- Holds a small solar panel above a toy boat at whatever angle a child sets.
- Datum: the hinge axis.
- Hinge: a fixed round bar, 4.2 ±0.05 mm, between cheeks 7.2 apart. The arm goes on sideways to the bar, by hand.
- Panel tray: a round seat of 5.8 mm between two jaws, 8.6 mm across their outside, with a 5.3 mm mouth, centred 26.5 mm from the hinge. It must tilt and twist.
- The jaws' slit, and a fork under the tray where the arm lies when folded, are 4.2 mm wide.
- Load: about 8 g acting 35 mm from the hinge, or 2.7 mN·m, held by friction alone.
- Sun, splashes, frequent handling.
- Output: 100,000 yearly.

Both ends must snap on and then rub without wearing loose, so I choose acetal, which springs and slides well. Plain acetal chalks and turns brittle in the sun, so it must be a UV-stabilised grade.

The hinge end is a C-shaped clip, 6.9 mm wide, with a 0.9 mm wall. Its bore is 4.0 ±0.05, so 0.1 to 0.3 mm of grip remains at the limits. The 3.7 mm mouth opens by 0.5 to pass the bar and has sloped lips. Friction should exceed the 2.7 mN·m needed, but that is to be tested.

The other end is a 6 mm ball, 0.2 larger than its seat, on a 3.4 mm neck that swings in the slit. The stem is 3.8 mm square and folds into the 4.2 mm fork.

The mould opens along the hinge axis, so the clip needs no side core. From both sides, holes in the ball and pockets in the stem leave 1.4 mm webs, which limits sinking.

The part in CadQuery (millimetres):

```python
"""Support arm. Lies flat: z along the hinge, x toward the ball."""

import cadquery as cq

DRAFT = 0.6  # degrees, on the clip's outside
GRIP = 0.2  # interference of the clip on its bar, as of the ball in its seat: twice what mouldings scatter
HINGE_BAR_D = 4.2
CHEEK_R = 2.9
ARM_L, ARM_T, CLIP_W, CLIP_MOUTH, BALL_D, NECK_D, NECK_L = 26.5, 3.8, 6.9, 3.7, 6, 3.4, 4.6
ARM_POCKETS, ARM_POCKET_W, ARM_POCKET_DEPTH = [(3.4, 12.2), (13.2, 21)], 1.7, 1.2
BALL_CORE_D, BALL_WEB = 2.4, 1.4

neck = ARM_L - NECK_L
arm = cq.Workplane("XY").circle(CHEEK_R).extrude(CLIP_W / 2, both=True, taper=DRAFT)
arm = arm.union(cq.Workplane("XY").box(neck, ARM_T, ARM_T, centered=(False, True, True)))
arm = arm.union(cq.Workplane("YZ", origin=(neck, 0, 0)).circle(NECK_D / 2).extrude(NECK_L))
arm = arm.union(cq.Workplane("XY", origin=(ARM_L, 0, 0)).sphere(BALL_D / 2))

# cored out
core = (
    cq.Workplane("XY", origin=(ARM_L, 0, -BALL_D / 2))
    .circle(BALL_CORE_D / 2)
    .extrude((BALL_D - BALL_WEB) / 2, taper=3)
)
arm = arm.cut(core).cut(core.mirror("XY"))

arm = arm.cut(cq.Workplane("XY").circle((HINGE_BAR_D - GRIP) / 2).extrude(CLIP_W / 2, both=True))

# the clip's mouth and its lead-in
throat, lip = -HINGE_BAR_D / 2 + 0.8, -CHEEK_R
half = [(0, CLIP_MOUTH / 2), (throat, CLIP_MOUTH / 2), (lip, CLIP_MOUTH / 2 + 0.8)]
mouth = (
    cq.Workplane("XY")
    .polyline(half + [(x, -y) for x, y in half[::-1]])
    .close()
    .extrude(CLIP_W, both=True)
)
arm = arm.cut(mouth)

for start, end in ARM_POCKETS:
    outline = cq.Sketch().rect(end - start, ARM_POCKET_W).vertices().fillet(0.5)
    pocket = (
        cq.Workplane("XY", origin=((start + end) / 2, 0, -ARM_T / 2))
        .placeSketch(outline)
        .extrude(ARM_POCKET_DEPTH, taper=3)
    )
    arm = arm.cut(pocket).cut(pocket.mirror("XY"))

result = arm
```
